Six soldered pins leave the side of a small motor and need covering once the housing is shut. x runs outward from the shaft's axis, z forward from the housing's rear rim, y across.

- Pins: 0.5 mm, at y = 0 and ±2.5 mm, z = 1.4 and 8.3 mm, tips at x = 17.2 mm. The distance between rows varies slightly.
- Wire wraps: on the pins from x = 13 to 13.4 mm; not to be squeezed.
- Terminal bars: 9.8 mm wide, outer faces at x = 13 mm, z = 0.3 to 2.1 and 7.2 to 9 mm.
- Housing opening: 10.2 mm wide, z = 0 to 9.6 mm. The coil behind it, 11.5 mm in radius over its former's flanges, shows between the bars and needs closing off at the sides.
- Host board: 0.8 mm thick, to rest no farther out than x = 16.2 mm.
- It must stay on in handling, with no added fasteners.
- UL 94 V-0; 1,000,000 a year.

The cover lies against live joints, so it is moulded in V0 PBT. It is a 9.8 x 10 mm plate from x = 13.4 to 15.3 mm. Four round pads stop it on the bars and keep a 0.4 mm gap for the wire wraps.

The pins themselves hold it. Each slot is 0.65 mm wide, but its last 0.3 mm narrows to 0.42 mm, so two thin lips crush by 0.04 mm each on the pin. Gripping over the full depth would load the plate far more. The slots are 0.8 mm long in z, which takes up the variation between rows, and 1.5 mm funnels guide all six pins in.

Two 1 mm cheeks slide between the bars with 0.3 mm of play at each end and close the opening beside the coil. On the outside, two ribs 0.7 mm high stand between the pin columns and rest the board at x = 16 mm.

The model, in CadQuery:

```python
"""Terminal cover. Pressed over the six pins, once the can is shut."""

import cadquery as cq

CAN_H = 16
CAN_T = 0.6
YOKE_T = 0.8
BOBBIN_H = 5.3
CORNER_R = 0.2
BAR_W = 9.8
BAR_H = 1.8
BAR_DROP = 2.1
BAR_OUT = 13
PIN_D = 0.5
PIN_PITCH = 2.5  # the 2.5 mm board grid
PIN_DROP = 1
COVER_IN = 13.4
COVER_OUT = 15.3
COVER_H = 10
COVER_CORNER_R = 0.4
COVER_EDGE_R = 0.3
CHEEK_PLAY = 0.3
CHEEK_T = 1
CHEEK_IN = 11.1
CHEEK_LEAD_IN = 0.3
RIB_T = 0.9
RIB_H = 0.7
RIB_FROM = 0.8
RIB_TO = 9.6
PAD_D = 1
PAD_Y = 4
SLOT_W = PIN_D + 0.15
GRIP_W, GRIP_L = PIN_D - 0.08, 0.3  # two thin lips at each slot's outer end crush on the pin
SLOT_L = 0.8  # takes up the tolerance between the two rows
FUNNEL_D = 1.5
FUNNEL_DEPTH = 0.5
DRAFT = 1
PHASE_H = BOBBIN_H + 2 * YOKE_T
STATOR_TOP = CAN_H - CAN_T
STATOR_MID = STATOR_TOP - PHASE_H
STATOR_BOTTOM = STATOR_MID - PHASE_H
BOBBIN_Z = (STATOR_MID + YOKE_T, STATOR_BOTTOM + YOKE_T)
PIN_Y = (-PIN_PITCH, 0, PIN_PITCH)
PIN_Z = tuple(z - PIN_DROP for z in BOBBIN_Z)
RIB_Y = (-PIN_PITCH / 2, PIN_PITCH / 2)

back = cq.Plane.named("YZ", origin=(COVER_IN, 0, 0))
cheek_from = BOBBIN_Z[1] - BAR_DROP + BAR_H + CHEEK_PLAY
cheek_to = BOBBIN_Z[0] - BAR_DROP - CHEEK_PLAY

outline = cq.Sketch().rect(BAR_W, COVER_H).vertices().fillet(COVER_CORNER_R)
cover = (
    cq.Workplane(back)
    .center(0, COVER_H / 2)
    .placeSketch(outline)
    .extrude(COVER_OUT - COVER_IN, taper=DRAFT)
    .faces(">X")
    .edges()
    .fillet(COVER_EDGE_R)
)

# Ribs part the pins, and space the host's board off the cover.
ribs = (
    cq.Workplane("YZ", origin=(COVER_OUT, 0, 0))
    .pushPoints([(y, (RIB_FROM + RIB_TO) / 2) for y in RIB_Y])
    .rect(RIB_T, RIB_TO - RIB_FROM)
    .extrude(RIB_H, taper=DRAFT)
)

# Cheeks slide between the two bars, and close the can's notch beside the rear coil.
cheeks = (
    cq.Workplane(back)
    .pushPoints([(side * (BAR_W - CHEEK_T) / 2, (cheek_from + cheek_to) / 2) for side in (-1, 1)])
    .rect(CHEEK_T, cheek_to - cheek_from)
    .extrude(CHEEK_IN - COVER_IN)
)
cover = cover.union(ribs).union(cheeks)
cover = (
    cover.edges("|Z")
    .filter(
        lambda e: abs(e.Center().y) < BAR_W / 2 - CHEEK_T / 2
        and min(abs(e.Center().x - x) for x in (COVER_IN, COVER_OUT)) < 1e-4
    )
    .fillet(CORNER_R)
)
cover = cover.faces("<X").edges("|Z").chamfer(CHEEK_LEAD_IN)

# Pads stop on the bars, and leave room for the wrapped wire ends.
pads = (
    cq.Workplane(back)
    .pushPoints([(side * PAD_Y, z) for side in (-1, 1) for z in PIN_Z])
    .circle(PAD_D / 2)
    .extrude(BAR_OUT - COVER_IN, taper=DRAFT)
)
cover = cover.union(pads)

pins = [(y, z) for y in PIN_Y for z in PIN_Z]
grips = cq.Workplane(back).pushPoints(pins).rect(GRIP_W, SLOT_L).extrude(COVER_OUT - COVER_IN)
slots = cq.Workplane(back).pushPoints(pins).rect(SLOT_W, SLOT_L).extrude(COVER_OUT - COVER_IN - GRIP_L)
funnel = cq.Solid.makeCone(FUNNEL_D / 2, SLOT_W / 3, FUNNEL_DEPTH)
funnels = cq.Workplane(back).pushPoints(pins).eachpoint(lambda loc: funnel.moved(loc), True)
cover = cover.cut(grips).cut(slots).cut(funnels)

result = cover
```
